A weatherproof robot body, 586 × 400 mm outside, needs a lid. Heights are from the body's top edge, lengths from its middle. A closed upstand, 8 to 10 mm inside the walls' inner faces, rises to 23.5 mm and must sink 2.5 mm into foam strip 14 mm wide and 8 mm thick. Two hinges at the front, ±125 mm sideways, have rivet holes 13 mm up and ±12 mm about their middles; two latch keepers at the rear, ±142 mm, have theirs 18 mm up and ±6.5 mm. On top stand a hose swivel, 245 mm forwards, with screws at ±20 mm lengthways and ±43 mm sideways, and a beacon, 195 mm to the rear, with screws at ±25 mm sideways, its lead 22 mm forwards of its middle, and an aerial inside it, on its middle. The swivel brings 17 N m, through a stiffening plate bonded below. A gas spring on the same plate, 177 mm forwards and 174 mm to the right, stops the open lid; 100 N on the lid's rear edge then pull it with 650 N. We build 400 a year.

Four folded edges make a shallow tray that is stiff enough without ribs, needs no press tool, and sheds water past the seal. The open lid is bent hardest, at the gas spring: 100 N × 0.47 m = 47 N m. Even if only the right half of the tray carries that, its skirt sees about 92 MPa, half of what 5052-H32 yields at. The lid is 2 mm 5052-H32, laser-cut, folded and powder-coated.

The height follows from the seal: 23.5 − 2.5 + 8 + 2 puts the top 31 mm above the body's edge. The skirts are 29 mm deep, so they stop 2 mm above that edge and never carry the lid in place of the foam.

At the corners the end skirts lap the side skirts, with a 0.8 mm gap for the press brake. The gaps can stay open, since they lie outside the seal. Every hole is cut in the flat: four for the swivel, the beacon's screws, its lead and the aerial, and the rivet holes for hinges and keepers.

The part in CadQuery (millimetres):

```python
"""Lid. z = 0 lies 165 below the body's top edge, x and y start from the body's middle, and the front faces -x."""

import cadquery as cq

LEFT, RIGHT = -1, 1
SIDES = (LEFT, RIGHT)
CLEAR = {3: 3.4, 4: 4.5, 5: 5.5, 6: 6.6, 10: 10.5}
SHEET, BEND = 2, 2
BODY_X, BODY_Y = 293, 200  # half length, half width
INNER_X = BODY_X - SHEET
INNER_Y = BODY_Y - SHEET
LID_TOP, LID_EDGE = 196, 167
LID_HINGE_Y = 125
LID_HINGE_Z = 166
LEAF_HOLE = (12, 12)
LATCH_Y = 142
LATCH_Z = 150
BAIL_REACH = 23
KEEPER_HOLE = (10, 6.5)
BEACON_X = 195
BEACON_SCREW = 25
BEACON_LEAD = -22
SWIVEL_X = -245
PEDESTAL_SCREWS = [(u * 20, v * 43) for u in SIDES for v in SIDES]


def folded(plane, half, t, radius):
    """Section of a bent sheet: a top with a skirt down each side."""
    outer = radius + t
    return (
        cq.Workplane(plane)
        .moveTo(half, LID_EDGE)
        .lineTo(half, LID_TOP - outer)
        .tangentArcPoint((-outer, outer))
        .lineTo(outer - half, LID_TOP)
        .tangentArcPoint((-outer, -outer))
        .lineTo(-half, LID_EDGE)
        .lineTo(t - half, LID_EDGE)
        .lineTo(t - half, LID_TOP - outer)
        .tangentArcPoint((radius, radius))
        .lineTo(half - outer, LID_TOP - t)
        .tangentArcPoint((radius, -radius))
        .lineTo(half - t, LID_EDGE)
        .close()
    )


def block(x0, x1, y0, y1, z0, z1):
    return cq.Workplane("XY").box(abs(x1 - x0), abs(y1 - y0), abs(z1 - z0)).translate(((x0 + x1) / 2, (y0 + y1) / 2, (z0 + z1) / 2))


def drill(plane, offset, spots, d, length):
    return cq.Workplane(plane).workplane(offset=offset).pushPoints(spots).circle(d / 2).extrude(length / 2, both=True)


flat_x, flat_y, low = INNER_X - BEND, INNER_Y - BEND, LID_TOP - SHEET - BEND
lid = folded("XZ", BODY_X, SHEET, BEND).extrude(flat_y, both=True)
lid = lid.union(folded("YZ", BODY_Y, SHEET, BEND).extrude(flat_x, both=True))
for s in SIDES:  # the end skirts lap the side skirts, with a gap for the brake
    lid = lid.union(block(s * INNER_X, s * BODY_X, -BODY_Y, BODY_Y, LID_EDGE, low))
    lid = lid.union(block(0.8 - INNER_X, INNER_X - 0.8, s * INNER_Y, s * BODY_Y, LID_EDGE, low))

pedestal = [(SWIVEL_X + x, y) for x, y in PEDESTAL_SCREWS]
beacon = [(BEACON_X, s * BEACON_SCREW) for s in SIDES]
keepers = [(s * LATCH_Y + u * KEEPER_HOLE[1], LATCH_Z + BAIL_REACH + KEEPER_HOLE[0]) for s in SIDES for u in SIDES]
hinges = [(s * LID_HINGE_Y + u * LEAF_HOLE[1], LID_HINGE_Z + LEAF_HOLE[0]) for s in SIDES for u in SIDES]
lid = (
    lid.cut(drill("XY", LID_TOP, pedestal, CLEAR[5], 3 * SHEET))
    .cut(drill("XY", LID_TOP, beacon, CLEAR[4], 3 * SHEET))
    .cut(drill("XY", LID_TOP, [(BEACON_X + BEACON_LEAD, 0)], 10, 3 * SHEET))
    .cut(drill("XY", LID_TOP, [(BEACON_X, 0)], CLEAR[6], 3 * SHEET))
    .cut(drill("YZ", BODY_X, keepers, 3.2, 3 * SHEET))
    .cut(drill("YZ", -BODY_X, hinges, 4.2, 3 * SHEET))
)

result = lid
```
